A hand-turned spindle rocks between two stop dogs on its head. This part slides through the fixed upright into their path. Distances count forward from the upright's front face.

- Guide: a 10 mm hole through the upright, 32 mm long.
- Dogs: they fill the space from 3 to 19 mm. Each has a notch 10 mm wide, blocked by a screw head from 6.75 mm on.
- Three positions that click: at least 8 mm into the dogs' path as a stop; in a notch, short of the screw head, as a lock; and clear of the dogs.
- Detent: a ball plunger stands square to the hole at -19 mm. Its 4 mm body ends 3.6 mm from the hole's axis. The 2.5 mm ball reaches to 2.8 mm from the axis when free.
- The part must not fall out in any position.
- Load: 114 N sideways from a dog (6.2 N m at 54.4 mm).
- Pushed by finger from either end, in grit and coolant.
- 300 a year.

The pin is turned from O1, hardened and ground, since it slides in grit and takes knocks from the dogs. At 9.97 mm across it has 0.03 mm of play in both the hole and the notch.

It is 44 mm long. Fully forward, its tip stands 12 mm out and meets 9 mm of the dog. At the middle click it stands 6 mm out, 3 mm into the notch and 0.75 mm short of the screw head. Withdrawn, it stands 2 mm out and clears the dogs by 1 mm.

A waist 6.4 mm across and 14 mm long lets in the detent's 4 mm body. Its shoulders meet that body after 14 - 4 = 10 mm, which ends the stroke and keeps the pin captive. Three grooves in the waist, 2 mm wide and 0.3 mm deep, give the clicks.

The grooves' 5.8 mm root is the weakest section. Even the full moment at the tip, 114 N x 12 mm = 1.4 N m, gives only 71 MPa there.

CAD program (build123d, mm):

```python
"""Stop pin. z runs back from its tip; fully forward, the upright's front face is at z = 12.

DETENT_Z counts back from that face.
"""

from build123d import *

M4 = 4
PLAY = 0.03
EDGE = 0.5
UP_T = 32
PIN_D = 10
PIN_L = 44
PIN_STROKE = 10
PIN_CLICKS = (0, 6, PIN_STROKE)  # between the dogs, locked in a dog's notch, withdrawn
WAIST_D, CLICK_W, CLICK = 6.4, 2, 0.3
DETENT_Z = 19
CLICK_GROOVES = [PIN_L - UP_T + DETENT_Z - stroke for stroke in PIN_CLICKS]
WAIST_FROM, WAIST_TO = min(CLICK_GROOVES) - M4 / 2, max(CLICK_GROOVES) + M4 / 2
FROM_ZERO = (Align.CENTER, Align.CENTER, Align.MIN)


def half_section(*points):
    """The section of a turned piece, from (radius, z) corners."""
    with BuildSketch(Plane.XZ) as section:
        with BuildLine():
            Polyline(*points, close=True)
        make_face()
    return section.sketch


with BuildPart() as pin:
    Cylinder((PIN_D - PLAY) / 2, PIN_L, align=FROM_ZERO)
    chamfer(pin.edges().filter_by(GeomType.CIRCLE), EDGE)
    # the waist's shoulders meet the ball plunger's body, and its ball clicks into the grooves
    revolve(half_section((WAIST_D / 2, WAIST_FROM), (PIN_D, WAIST_FROM), (PIN_D, WAIST_TO), (WAIST_D / 2, WAIST_TO)),
            Axis.Z, mode=Mode.SUBTRACT)
    with BuildSketch(Plane.XZ):
        with Locations(*[(WAIST_D / 2, z) for z in CLICK_GROOVES]):
            Rectangle(2 * CLICK, CLICK_W)
    revolve(axis=Axis.Z, mode=Mode.SUBTRACT)

result = pin.part
```
